Each leg of a parcel drone ends in two upright aluminium plates, 2 mm thick, 17 mm apart and about 20 mm long at their bottom edges. They need something that protects paving from the edges, grips, and softens a landing of up to 54 N a leg. It lives outdoors in sun and rain and must stay on when the drone takes off from wet grass. The yearly need is 160.

Bare plate edges would cut into whatever they land on, so I put one rubber shoe over both. EPDM stands sun and rain. The shape is simple enough for a small press mould that opens straight up and down.

The shoe is 25 x 24 mm and 7 high. Two slots, 2 mm wide and 4 deep, take the plates and are glued, which keeps the shoe on. Under them is a 3 mm sole. The two edges bear on about 2 x 2 x 20 = 80 mm², so 54 N presses with 0.7 MPa, which rubber takes.

Between the slots the rubber is hollowed down to the sole. An 8 x 12 mm tongue rises from there to 16 mm between the plates, tapered 5° so that it draws from the mould.

CAD program (CadQuery, mm):

```python
"""Foot. Rubber shoe over the ends of both lower plates."""

import math
import cadquery as cq

arm_side = 18
cap_wall = 1.5
cap_w = arm_side + 2 * cap_wall
leg_t = 2
leg_rim = 2.2
inner_chord = (351, 20, 212)  # centre and radius of the chords' centre lines
outer_chord = (151, 2, 427)
upper_gap = cap_w
lower_gap = upper_gap - 2 * leg_t
foot_r, foot_l, foot_w, foot_h, foot_sole = 570, 25, 24, 7, 3
foot_tongue_l, foot_tongue_w, foot_tongue_h = 8, 12, 16


def on_chord(chord, z, out=0):
    """The point at height z on a chord, or on the arc that lies further out by so much."""
    r0, z0, radius = chord
    return r0 + math.sqrt((radius + out) ** 2 - (z - z0) ** 2), z


foot_slot = (on_chord(inner_chord, foot_sole, -leg_rim)[0] - 0.1 - foot_r, on_chord(outer_chord, foot_h, leg_rim)[0] + 0.1 - foot_r)

pocket = cq.Sketch().rect(foot_l - 4, lower_gap - 3).vertices().fillet(1)
tongue = (
    cq.Workplane("XY", origin=(0, 0, foot_sole))
    .placeSketch(cq.Sketch().rect(foot_tongue_l, foot_tongue_w).vertices().fillet(1.5))
    .extrude(foot_tongue_h - foot_sole, taper=5)
)

foot = (
    cq.Workplane("XY")
    .box(foot_l, foot_w, foot_h, centered=(True, True, False))
    .edges("|Z")
    .fillet(1)
    .faces(">Z")
    .workplane(origin=(0, 0, foot_h))
    .pushPoints([(sum(foot_slot) / 2, s * (lower_gap + leg_t) / 2) for s in (-1, 1)])
    .rect(foot_slot[1] - foot_slot[0], leg_t)
    .cutBlind(foot_sole - foot_h)
    .faces(">Z")
    .workplane(origin=(0, 0, foot_h))
    .placeSketch(pocket)
    .cutBlind(foot_sole - foot_h)
    .union(tongue)
)

result = foot
```
